Each stabiliser leg ends in a levelling foot on an M16 screw, and this piece is the thread that the screw works in. The leg is a level steel tube, 60 mm square with 4 mm walls. The screw passes upright through its middle, 28 mm from the tube's end, which is closed by a welded cap. The piece becomes a fixed part of the leg.

When the lifter holds a 600 kg pane out to one side, a single foot may push up with 2.2 kN. An operator winds the foot down by hand through about 115 mm, several times a day, with mud and rain on the thread. We need 600 a year.

A nut on one wall of the tube would load 4 mm of steel and let the long screw rock. This one passes through the whole tube: a turned S355 sleeve, 60 mm long, flush with the tube's top and bottom. It can be welded to both walls, so the 2.2 kN and any sideways push on the foot enter the leg at two levels.

The M16 thread runs the full 60 mm. That is far more than the load needs; the length is there to steady the screw and to spread wear from grit.

The outside is 32 mm, which leaves 8 mm of wall round the thread for the weld to heat, and 12 mm from the sleeve to the tube's end. The thread is tapped after welding, because a finished thread would shrink and bind. Chamfers of 1 mm lead the tap and the screw in from either end.

The model, in build123d:

```python
"""Foot nut."""

import math
from build123d import *

def tan(angle):
    return math.tan(math.radians(angle))


TUBE = 60
SLEEVE_D = 32
FOOT_THREAD = 16
LEAD_IN = 1


def outline(*corners):
    """A face through corners, anticlockwise: (x, y) is sharp, (x, y, r) is rounded, and a lobe is an ear about its centre."""
    runs = []
    for a, b in zip(corners, corners[1:] + corners[:1]):
        ra, rb = (c[2] if len(c) == 4 else 0 for c in (a, b))
        span = Vector(b[:2]) - Vector(a[:2])
        way = span.normalized().rotate(Axis.Z, math.degrees(math.asin((ra - rb) / span.length)))
        out = Vector(way.Y, -way.X)
        runs.append([Vector(a[:2]) + out * ra, Vector(b[:2]) + out * rb, way])
    for corner, before, after in zip(corners, runs[-1:] + runs, runs):
        if len(corner) == 3:
            back = corner[2] * tan(before[2].get_angle(after[2]) / 2)
            before[1], after[0] = before[1] - before[2] * back, after[0] + after[2] * back
    edges = []
    for corner, before, after in zip(corners, runs[-1:] + runs, runs):
        if len(corner) > 2:
            edges.append(Edge.make_tangent_arc(before[1], before[2], after[0]))
        edges.append(Edge.make_line(after[0], after[1]))
    face = Face(Wire(edges))
    return face if face.normal_at().Z > 0 else -face


def profile(points):
    """The half section of a round piece, from (radius, z)."""
    return Plane.XZ * outline(*points)


def ring_points(outside, bore, long, edge=LEAD_IN):
    r, b = outside / 2, bore / 2
    return [(b + edge, 0), (r - edge, 0), (r, edge), (r, long - edge), (r - edge, long), (b + edge, long), (b, long - edge), (b, edge)]


FOOT_NUT = (SLEEVE_D, FOOT_THREAD, TUBE)
size = FOOT_NUT

with BuildPart() as boss:
    revolve(profile(ring_points(*size)), Axis.Z)

result = boss.part
```
